The beam is the track for the carriage of a desktop pen plotter, held between two upright plates 390 mm apart; each has two holes level with the beam's centre line, 10 mm to either side of it, through which M5 screws stand 10 mm proud. Measured from that centre line, four 24 mm wheels with 5 mm flat rims and 45° flanks turn on upright axles 29.95 mm to each side and must be guided sideways and vertically, while a toothed belt 6 mm wide and 1.4 mm thick lies behind the wheels on one side, its cord line 14.9 mm out, and carriage plates pass 12 mm below and 13 mm above. The moving parts weigh 13 N, a hand may add 50 N downwards 315 mm to one side, and 2,000 beams a year are needed for indoor use.

Wheels that must be held both sideways and vertically need V-grooves, and a standard V-slot profile in 6063-T6 has them already. It is sawn to 390 mm and anodised.

I lay a 20 x 40 mm section flat. Its side faces then stand 20 mm from the centre, where each wheel is 9.1 mm thick against a 9 mm groove mouth, a light preload. The slot floor lies 13.9 mm out, so the belt's teeth rest on it and its back stays 2.7 mm behind the wheel rims.

The two cores are 20 mm apart, which matches the plates' holes. They are tapped M5, 12 mm deep, for screws that reach 10 mm.

With I = 12,200 mm⁴, 63 N at mid span bends the beam 63 x 390³ / (48 x 69,000 x 12,200) = 0.09 mm. The hand's 15.8 N m of roll is harder on the end screws: near one end they see a couple of about 790 N, which needs a test.

The model, in FreeCAD:

```python
"""Beam, drawn on end: its centre line is the z axis, and the plates stand at z = 0 and 390.

In the plotter x runs level across the beam, and y is up.
"""

import FreeCAD as App
import Part
from FreeCAD import Vector

CELL = 20
HALF = CELL / 2
SLOT_MOUTH, SLOT_THROAT, SLOT_WIDE, SLOT_FLOOR = 9, 6.2, 11, 6
SLOT_LIP, SLOT_DEPTH = 1.8, 6.1
CORE_D, PROFILE_R = 4.2, 0.8
BASE_L = 390
BEAM_TAP = 12


def mirrored(half):
    """A closed outline from its right half."""
    points = [Vector(x, y, 0) for x, y in [*half, *[(-x, y) for x, y in reversed(half)]]]
    return Part.makePolygon([*points, points[0]])


def profile_section(cells):
    """Section of a V-slot profile, one or two cells wide."""
    throat, wide, floor = SLOT_THROAT / 2, SLOT_WIDE / 2, HALF - SLOT_DEPTH
    slot = Part.Face(mirrored([(SLOT_FLOOR / 2, floor), (wide, floor + wide - SLOT_FLOOR / 2), (wide, HALF - SLOT_LIP),
                               (throat, HALF - SLOT_LIP), (throat, HALF - SLOT_MOUTH / 2 + throat), (SLOT_MOUTH / 2, HALF)]))
    cores = [Vector((i - (cells - 1) / 2) * CELL, 0, 0) for i in range(cells)]

    # Rounded rectangle, grown from the centres of its corner arcs
    length, width = cells * CELL - 2 * PROFILE_R, CELL - 2 * PROFILE_R
    section = Part.makePlane(length, width, Vector(-length / 2, -width / 2, 0)).makeOffset2D(PROFILE_R)

    places = [(core, turn) for core in cores for turn in (0, 180)] + [(cores[0], 90), (cores[-1], -90)]
    for core, turn in places:
        section = section.cut(slot.rotated(Vector(0, 0, 0), Vector(0, 0, 1), turn).translated(core))
    for core in cores:
        section = section.cut(Part.Face(Part.Wire(Part.makeCircle(CORE_D / 2, core))))
    if cells == 2:
        section = section.cut(Part.Face(mirrored([(2.8, -8.2), (2.8, -6.1), (6.1, -2.8), (6.1, 2.8), (2.8, 6.1), (2.8, 8.2)])))
    return section


beam = profile_section(2).Faces[0].extrude(Vector(0, 0, BASE_L))
for z in (0, BASE_L - BEAM_TAP):
    for x in (-CELL / 2, CELL / 2):
        beam = beam.cut(Part.makeCylinder(5 / 2, BEAM_TAP, Vector(x, 0, z)))

result = beam
Part.show(result)
```
